A lead screw raises and lowers a robot's scrubbing head. The nut needs a finger that keeps it from turning, ends its travel and tells two sensors where it is. Datum: the screw's axis and the nut's lower face.
- Screw: 8 mm, turning, passing through.
- Nut flange: 22 mm across, with two M3 screws 16 mm apart on a line square to the finger.
- A fixed guide plate stands 24 to 27 mm from the axis. Its upright slot is 12.4 wide, and the slot's ends stop the finger.
- Flat inductive sensors lie on the plate's far side, from 27 to 33 mm, 1 mm beyond the slot's ends.
- The drive can press the finger on a slot end with 300 N.
- Wet surroundings. One per machine, 2,000 a year.

The finger must be metal for the sensors and stand water, and it is flat: a laser-cut piece of 304 stainless does it without a bend.

Thickness comes from the end stop. 300 N act 25.5 mm from the axis, and the finger leaves its round hub at 15.9 mm, so the lever is 9.6 mm. At 12 x 4 mm the stress is 300 × 9.6 / 32 = 90 MPa. At 3 mm it would be 160 MPa, which 304 still stands; it is the hub that needs the 4 mm.

The upper slot end also pries the flag off the nut, and there only the two screws hold it. On their line the lever is the full 25.5 mm, and in a hub of 28 mm the holes would leave 28 - 8.6 - 2 × 3.4 = 12.6 mm of width: 300 × 25.5 / 33.6 = 228 MPa, where 304 can yield. So the hub is 34 mm across: that leaves 18.6 mm of width and 300 × 25.5 / 49.6 = 154 MPa, and the hub still clears the guide plate by 7 mm. At 3 mm thick it would see 274 MPa.

The finger is 12 mm wide, with 0.2 mm of play on each side of the slot. It reaches 35 mm from the axis, 2 mm past the sensors.

The hub's 34 mm leave 7.3 mm of metal outside the 3.4 mm screw holes; a hub of the flange's size would leave 1.3. The screw passes through an 8.6 mm hole.

The model, in FreeCAD:

```python
"""Lift flag. Screwed under the nut, it runs in the guide's slot and works both limit switches.

The origin is on the screw's axis at the flag's lower face, so the nut's lower face is at z = 4; the finger points to -x."""

import math
import FreeCAD as App
import Part
from FreeCAD import Vector

LIFT_AT = (-78, -30)
LEAD_D = 8
NUT_FLANGE = (22, 3.5)
NUT_PCD = 16
FLAG_W = 12
FLAG_T = 4
GUIDE_X = -102
CLEAR = {3: 3.4, 4: 4.5, 5: 5.5, 6: 6.6}

radius = NUT_FLANGE[0] / 2 + 6  # the upper slot end bends it across its screw holes
tip = GUIDE_X - LIFT_AT[0] - 11
side = FLAG_W / 2
corner = 1
root = -math.sqrt(radius**2 - side**2)  # where the finger's sides meet the disc
bend = corner * (1 - math.sqrt(0.5))

outline = Part.Wire([
    Part.Arc(Vector(root, -side, 0), Vector(radius, 0, 0), Vector(root, side, 0)).toShape(),
    Part.LineSegment(Vector(root, side, 0), Vector(tip + corner, side, 0)).toShape(),
    Part.Arc(Vector(tip + corner, side, 0), Vector(tip + bend, side - bend, 0), Vector(tip, side - corner, 0)).toShape(),
    Part.LineSegment(Vector(tip, side - corner, 0), Vector(tip, corner - side, 0)).toShape(),
    Part.Arc(Vector(tip, corner - side, 0), Vector(tip + bend, bend - side, 0), Vector(tip + corner, -side, 0)).toShape(),
    Part.LineSegment(Vector(tip + corner, -side, 0), Vector(root, -side, 0)).toShape(),
])
finger = Part.Face(outline).extrude(Vector(0, 0, FLAG_T))

finger = finger.cut(Part.makeCylinder(LEAD_D / 2 + 0.3, FLAG_T))
for y in (-NUT_PCD / 2, NUT_PCD / 2):
    finger = finger.cut(Part.makeCylinder(CLEAR[3] / 2, FLAG_T, Vector(0, y, 0)))

result = finger
Part.show(result)
```
